First gear of a small vehicle's drive, on the shaft of an electric motor. Distances are from the motor's flange, along the shaft.

- Shaft: 14 mm across and 32 mm long, with a 5 mm key from 5 to 30 mm.
- Mating gear: spur, module 1.25, 88 teeth, 11.5 mm wide, from 17 to 28.5 mm. Its axis is 68.75 mm away. The ratio is 4:1.
- The motor is fitted with this part already on it, through a 34 mm opening.
- The motor's own pilot reaches 2 mm beyond its flange.
- Torque is highest when a brake on the motor closes: 6 N m. Speed is 3,000 rpm, in both directions.
- It runs in grease in a closed case.
- It must not creep along the shaft.
- Yearly number: 300.

The mate and the centre distance fix 22 teeth and a 27.5 mm pitch circle. The tip is 30 mm across, so the pinion passes the 34 mm opening with the motor.

The brake's 6 N m puts 436 N on the teeth. Over 11.5 mm of contact that is about 92 MPa of root bending (436 / (11.5 × 1.25 × 0.33)). Wear over many starts matters more, so the blank is turned from 42CrMo4, hobbed, and its teeth are hardened. The bore is ground.

The teeth are 13 mm wide, from 16 to 29 mm, and overlap the mate at both ends, so small axial errors cost no contact.

The broached keyway leaves 2.6 mm below the tooth roots, at its corners. A 23 mm collar, 10 mm long, stands on the motor's side. It holds an M4 set screw, a quarter turn from the key, that stops the pinion creeping.

CAD program (CadQuery, mm):

```python
"""Motor pinion. Its axis is z. The motor's flange lies at z = 77 (LID_FACE) and the motor beyond it, so a distance from the flange is 77 - z."""

import math
import cadquery as cq

BOTH = (-1, 1)
LEAD_IN = 0.5
MOTOR_PINION = (1.25, 22, 48, 61)  # module, teeth, start, end
BACKLASH = 0.1
LID_FACE = 77
MOTOR_SHAFT = (14, 32)


def rim_radius(module, count):
    return module * (count / 2 - 1.25) - 0.1


def flank(module, count, play=BACKLASH, addendum=1, dedendum=1.25):
    """(radius, half angle) up one involute flank, from root to tip."""
    pitch, pressure = module * count / 2, math.radians(20)
    base = pitch * math.cos(pressure)
    root, tip = pitch - dedendum * module, pitch + addendum * module
    involute = lambda r: math.tan(a := math.acos(min(base / r, 1))) - a
    half = lambda r: (module * math.pi / 2 - play) / (2 * pitch) + involute(pitch) - involute(r)
    return [(r, half(r)) for r in (root, base, pitch, tip)]


def polar(r, angle):
    return (r * math.cos(angle), r * math.sin(angle))


def teeth(module, count, start):
    """A gear's outline; one tooth points along +x."""
    side, step = flank(module, count), 2 * math.pi / count
    sketch = cq.Workplane("XY", origin=(0, 0, start))
    for k in range(count):
        rising, falling = ([polar(r, k * step + s * half) for r, half in side] for s in BOTH)
        sketch = sketch.lineTo(*rising[0]) if k else sketch.moveTo(*rising[0])
        sketch = (
            sketch.lineTo(*rising[1])
            .threePointArc(rising[2], rising[3])
            .lineTo(*falling[3])
            .threePointArc(falling[2], falling[1])
            .lineTo(*falling[0])
        )
    return sketch.close()


KEYWAY_TO = {14: (5, 9.3)}  # DIN 6885: width, and the hub's groove from the axis


module, count, start, end = MOTOR_PINION
shaft = MOTOR_SHAFT[0]
rim, hub, bore = rim_radius(module, count), 23 / 2, shaft / 2
top = LID_FACE - 6

# The half section of the turned piece; it ends under the gear's teeth.
wheel = (
    cq.Workplane("XZ")
    .polyline([
        (rim, start),
        (rim, end),
        (hub, end),
        (hub, top - LEAD_IN),
        (hub - LEAD_IN, top),
        (bore + LEAD_IN, top),
        (bore, top - LEAD_IN),
        (bore, start + LEAD_IN),
        (bore + LEAD_IN, start),
    ])
    .close()
    .revolve(360, (0, 0, 0), (0, 1, 0))
)

# The keyway, toward +x
width, groove = KEYWAY_TO[shaft]
wheel = wheel.cut(cq.Workplane("XY").box(groove, width + 0.03, 200, centered=(False, True, True)))

# The set screw's hole
wheel = wheel.cut(cq.Workplane("XZ", origin=(0, hub, end + 5)).circle(4 / 2).extrude(5))

toothing = teeth(module, count, start).moveTo(0, 0).circle(rim - 0.3).extrude(end - start)

result = wheel.union(toothing)
```
